Please cover the motor plug on each of the drone's pods, so that grass and fingers stay off it. Datum: the lid's top face on the rotor's axis, x outward along the arm, in mm.

The plug stands 7 high, centred at x −67, and measures 12 along x by 26 across. Three leads of 4 mm reach it from the motor's side at y −8, 0 and 8, with their centres 2.5 above the lid. M3 threads wait under the lid at x −74, y ±26. The lid ends at x −84 and is 62 wide. The motor's bell spins at radius 52.5, from 10 above the lid upward. There is no load but the rotor's wash. 600 a year.

A light hood with no load suits sintered nylon, and PA12 needs no mould for a shape this plain.

The hood spans x −84 to −54, which keeps 1.5 mm from the spinning bell. It is 40 mm wide and 14 mm high with 2 mm walls, so there are 5 mm on each side of the plug and, under the slope of the roof, still 2.8 mm over it. Toward the motor the roof slopes down to 9 mm, below the bell's rim. That end is open, because the three leads come in there side by side.

Two ears, 2.5 mm thick, reach out to the M3 threads at y ±26 and stay within the lid's width. The outer edges are rounded by 2 mm.

The part in OpenSCAD (millimetres):

```openscad
// Phase cover.

$fn = 96;

CLEARANCE = 3.4; // ISO 273 medium hole for M3
CASE_SCREW_Y = 26;
CASE_BOSS_R = 3.3;
COVER_X = [-84, -54];
COVER_W = 40;
COVER_H = 14;
COVER_WALL = 2;
COVER_SCREW_X = -74;
COVER_EAR_T = 2.5;
SIDES = [1, -1];
eps = 0.01;

COVER_SCREWS = [for (side = SIDES) [COVER_SCREW_X, side * CASE_SCREW_Y]];

// Extrudes a side view (x, z) evenly to both sides.
module through_y(width) {
    rotate([90, 0, 0])
        linear_extrude(height = width, center = true)
            children();
}

// The hood falls toward the motor, where it is open for the phase leads.
module cover_side(inset) {
    back = COVER_X[0] + inset;
    front = COVER_X[1] + inset;
    polygon([
        [back, -eps],
        [front, -eps],
        [front, COVER_H - 5 - 1.4 * inset],
        [COVER_X[1] - 12 - inset / 4, COVER_H - inset],
        [back + 1, COVER_H - inset],
        [back, 0]
    ]);
}

// The hood's side view, with its back and slope carried on past the base and the open front.
module long_side() {
    polygon([
        [COVER_X[0] - 1, -COVER_H],
        [COVER_X[1] + 12, -COVER_H],
        [COVER_X[1] + 12, COVER_H - 10],
        [COVER_X[1] - 12, COVER_H],
        [COVER_X[0] + 1, COVER_H]
    ]);
}

// Rounded along the back, top and slope; cut square at the base and the front.
module hood() {
    intersection() {
        hull()
            for (a = [0 : 3.75 : 90])
                through_y(COVER_W - 2 * COVER_WALL * (1 - sin(a)))
                    offset(r = COVER_WALL * cos(a))
                        offset(delta = -COVER_WALL)
                            long_side();
        translate([COVER_X[0] - 1, -COVER_W / 2 - 1, 0])
            cube([COVER_X[1] - COVER_X[0] + 1, COVER_W + 2, COVER_H + 1]);
    }
}

module ears() {
    linear_extrude(height = COVER_EAR_T)
        hull()
            for (p = COVER_SCREWS)
                translate(p) circle(r = CASE_BOSS_R);
}

difference() {
    union() {
        hood();
        ears();
    }
    through_y(COVER_W - 2 * COVER_WALL) cover_side(COVER_WALL);
    for (p = COVER_SCREWS)
        translate([p[0], p[1], -eps])
            cylinder(d = CLEARANCE, h = COVER_EAR_T + 2 * eps);
}
```
